One at each side, this part joins the base, deck and covers of a bench instrument. Datum (y, z): the machine's front face and the bench, in mm. The base's top is at z 45, with M5 screws coming up at y 60, 315 and 570. A 12 mm deck, underside at z 459, runs from y 56 to 560 and has M5 threads in its edge at y 120, 315 and 510; it must rest at height while being screwed. Sheets close front and rear at y 21 and 609 (M5, z 100, 470, 840); their 2 mm top flanges reach 58 mm inward under the roof at z 894 (M4, y 150, 480). Side covers need M4 threads at y 85 and 545, z 75, 465 and 860. Fitters reach through to the front cover's screws, at z 130, 390 and 800. A 100 N hand on the run-out gripper gives each frame 50 N, 393 mm ahead of its middle. Indoors; 300 a year.

A flat plate can carry every one of these joints, so the frame is laser-cut from 10 mm aluminium 6061-T6, then drilled and tapped in a jig and anodised. A welded frame would need machining afterwards to come true.

The edge threads set the thickness: an M5 hole in a 10 mm edge leaves 2.5 mm at each side. Strength is no issue. The hand's 50 N x 393 mm = 19.7 N·m, on a middle bar 85 mm deep (10 x 85² / 6 = 12,000 mm³), gives 1.6 MPa.

Two windows with 30 mm corners let fitters reach in, and cut the weight from about 13.5 to 5 kg. The bars round them lie where the deck and the side covers are screwed on.

Two dowel holes at z 457 take 4 mm pins, whose tops hold the deck at z 459 until its screws are in. The top corners are cut down 6 mm over 60 mm, to clear the sheets' flanges. All cross holes go right through, so one part fits both sides.

The part in build123d (millimetres):

```python
"""Side frame."""

from build123d import *

HEIGHT = 915
DEPTH = 630
WALL = 4
FOOT_H = 25
BASE_T = 20
FLOOR = FOOT_H + BASE_T
BOSS_H = 15
SHEET = 2
FRAME_T = 10
DECK_T = 12
FRONT, REAR = WALL + BOSS_H + SHEET, DEPTH - WALL - BOSS_H - SHEET  # inner faces of bulkhead and rear panel
FRAME_TOP = HEIGHT - WALL - BOSS_H - SHEET
MIDDLE = DEPTH / 2
DECK_BOLTS = (120, 315, 510)
BASE_BOLTS = (60, 315, 570)
PANEL_BOLTS = (100, 470, 840)
SIDE_BOSSES = [(u, z) for u in (-230, 230) for z in (75, 465, 860)]
TOP_FLANGE = 60
ROOF_BOLTS = (150, 480)
LEDGE_Y = (90, 530)
DOWEL_PRESS = 3.98
SCREW_Z = 35
AXIS_H = 56
TARGET_Z = 306
GRIPPER_T = 6
FLIP_Z = TARGET_Z + GRIPPER_T
DECK_Z = FLIP_Z + SCREW_Z + 2 * AXIS_H
UP = (0, 0, 1)
DOWN = (0, 0, -1)
RIGHT = (1, 0, 0)
FORE = (0, -1, 0)
AFT = (0, 1, 0)
PITCH = {3: 0.5, 4: 0.7, 5: 0.8, 6: 1, 8: 1.25}
CLEAR = {3: 3.4, 4: 4.5, 5: 5.5}
CUT = Mode.SUBTRACT


def seats(out, points):
    """Places on a face, with z pointing out of it."""
    return [Plane(p, z_dir=out).location for p in points]


def level(z, points, out=UP):
    return seats(out, [(x, y, z) for x, y in points])


def upright(y, points, out=FORE):
    return seats(out, [(x, y, z) for x, z in points])


def block(x, y, z, mode=Mode.ADD):
    with Locations((min(x), min(y), min(z))):
        Box(*(abs(b - a) for a, b in (x, y, z)), align=Align.MIN, mode=mode)


def drill(spots, d, depth):
    with Locations(*spots):
        Cylinder(d / 2, depth, align=(Align.CENTER, Align.CENTER, Align.MAX), mode=CUT)


def tap(spots, m, depth):
    """A blind thread, with its core hole three pitches deeper."""
    drill(spots, m, depth)
    drill(spots, m - PITCH[m], depth + 3 * PITCH[m])


def slab(size, radius, z, at=(0, 0), plane=Plane.XY, mode=Mode.ADD):
    """A rounded rectangle between two heights over a plane."""
    with BuildSketch(plane.offset(z[0])) as outline:
        with Locations(at):
            RectangleRounded(*size, radius)
    extrude(outline.sketch, z[1] - z[0], mode=mode)


LEDGE_Z = DECK_Z - 2  # the deck lands on dowels

with BuildPart() as p:
    block((-FRAME_T / 2, FRAME_T / 2), (FRONT, REAR), (FLOOR, FRAME_TOP - 6))
    block((-FRAME_T / 2, FRAME_T / 2), (FRONT + TOP_FLANGE, REAR - TOP_FLANGE), (FRAME_TOP - 6, FRAME_TOP))
    for low, high in ((FLOOR + 55, DECK_Z - 35), (DECK_Z + 50, FRAME_TOP - 60)):
        slab((REAR - FRONT - 110, high - low), 30, (-FRAME_T, FRAME_T), (MIDDLE, (low + high) / 2), Plane.YZ, CUT)
    drill(seats(RIGHT, [(FRAME_T / 2, y, DECK_Z + DECK_T / 2) for y in DECK_BOLTS]), CLEAR[5], FRAME_T)
    drill(seats(RIGHT, [(FRAME_T / 2, MIDDLE + u, z) for u, z in SIDE_BOSSES]), 4, FRAME_T)
    drill(seats(RIGHT, [(FRAME_T / 2, y, LEDGE_Z) for y in LEDGE_Y]), DOWEL_PRESS, FRAME_T)
    tap(level(FLOOR, [(0, y) for y in BASE_BOLTS], DOWN), 5, 12)
    tap(level(FRAME_TOP, [(0, y) for y in ROOF_BOLTS]), 4, 8)
    for y, out in ((FRONT, FORE), (REAR, AFT)):
        tap(upright(y, [(0, z) for z in PANEL_BOLTS], out), 5, 12)

result = p.part
```
